Behind a small robot's controller we need a board that plugs onto its pins and brings in every loom by 2.5 mm pitch sockets of 2, 3, 4 and 9 ways, up to 3 A, plus a charger plug of 5.5 x 2.1 mm from the left. The switch's two wires take the outer ways of the 3-way socket. The board also measures the drives' current, with a shunt and an amplifier. Seen from behind, in mm from the controller's middle, the pins stand in two rows of 19 at 2.54 pitch, 22.86 apart and centred 2.1 to the left. The frame offers screw points for 2.2 mm screws 20.5 right, 17 above and below, at the free ends of two rails that should be tied together against falls, and 30.2 left, 11 above and below. Motor wires pass 33.7 to the left and must stay free. The lab builds 60 robots a year.

A two-layer FR4 board, 1.6 mm thick, does the wiring and is stiff enough to serve as a tie. The outline is a T. Its body, 57.5 × 29 mm, covers both pin rows and ends 0.2 mm short of the motor wires. At the right, ears 7 mm wide bring the height to 41 mm, so the board reaches the rails' free ends and joins them, with 2.3 mm of material outside the two screw holes there.

The 9-way socket stands in the upper half, and the other three in a row below, so every plug can be gripped. The charge socket's three 1.6 mm holes are placed so that its mouth is flush with the left edge. Two 19-way socket strips on the board's front take the controller's pins. They and the loom sockets get 1 mm holes, and the four screws 2.4 mm. The shunt and its amplifier are surface-mounted and need no holes; 7 mm are free for them between the upper socket and the lower row. The outline's corners are rounded by 2 mm, which a routing cutter leaves easily.

The model, in build123d:

```python
"""Carrier board. Brings every loom to the controller by a keyed socket, measures the drives' current and takes the charger's plug."""

from build123d import *

SIDES = (-1, 1)
SMALL_CLEAR = 2.4
FRAME_H = 34
BOARD_T = 1.6
PITCH = 2.54
PIN_HOLE = 1
HEADER_X = 2.1
HEADER_Y = 11.43
HEADER_WAYS = 19
CARRIER_FROM, CARRIER_TO, CARRIER_W, EAR_W, EAR_H = -33.5, 24, 29, 7, 41
CARRIER_HOLES = [(CARRIER_TO - EAR_W / 2, s * FRAME_H / 2) for s in SIDES] + [(-30.2, s * 11) for s in SIDES]
XH_PITCH = 2.5
LOOMS = {"Pack": (2, (-13, -6)), "Switch": (3, (-2.5, -6)), "Bus": (4, (11, -6)), "Driver": (9, (0, 7))}  # ways and place; no two sockets are alike
JACK_MOUTH = 13.7
JACK_HOLE = 1.6
JACK_LEGS = [(0, 0), (0, -6), (4.7, -3)]
JACK_AT, JACK_TURN = (CARRIER_FROM + JACK_MOUTH, 0), -90


def row(count, pitch):
    """Even places about zero."""
    return [(k - (count - 1) / 2) * pitch for k in range(count)]


def carrier_outline():
    """A T: its ears reach the rails' ends and tie them together."""
    with BuildSketch() as outline:
        with Locations((CARRIER_TO, 0)):
            Rectangle(CARRIER_TO - CARRIER_FROM, CARRIER_W, align=(Align.MAX, Align.CENTER))
            Rectangle(EAR_W, EAR_H, align=(Align.MAX, Align.CENTER))
        fillet(outline.vertices(), 2)
    return outline.sketch


outline = carrier_outline()
with BuildPart() as board:
    extrude(outline, BOARD_T)
    with Locations(CARRIER_HOLES):
        Hole(SMALL_CLEAR / 2)
    with Locations([(x - HEADER_X, s * HEADER_Y) for s in SIDES for x in row(HEADER_WAYS, PITCH)]
                   + [(at[0] + x, at[1]) for ways, at in LOOMS.values() for x in row(ways, XH_PITCH)]):
        Hole(PIN_HOLE / 2)
    with Locations(Location(JACK_AT, JACK_TURN)):
        with Locations(JACK_LEGS):
            Hole(JACK_HOLE / 2)

result = board.part
```
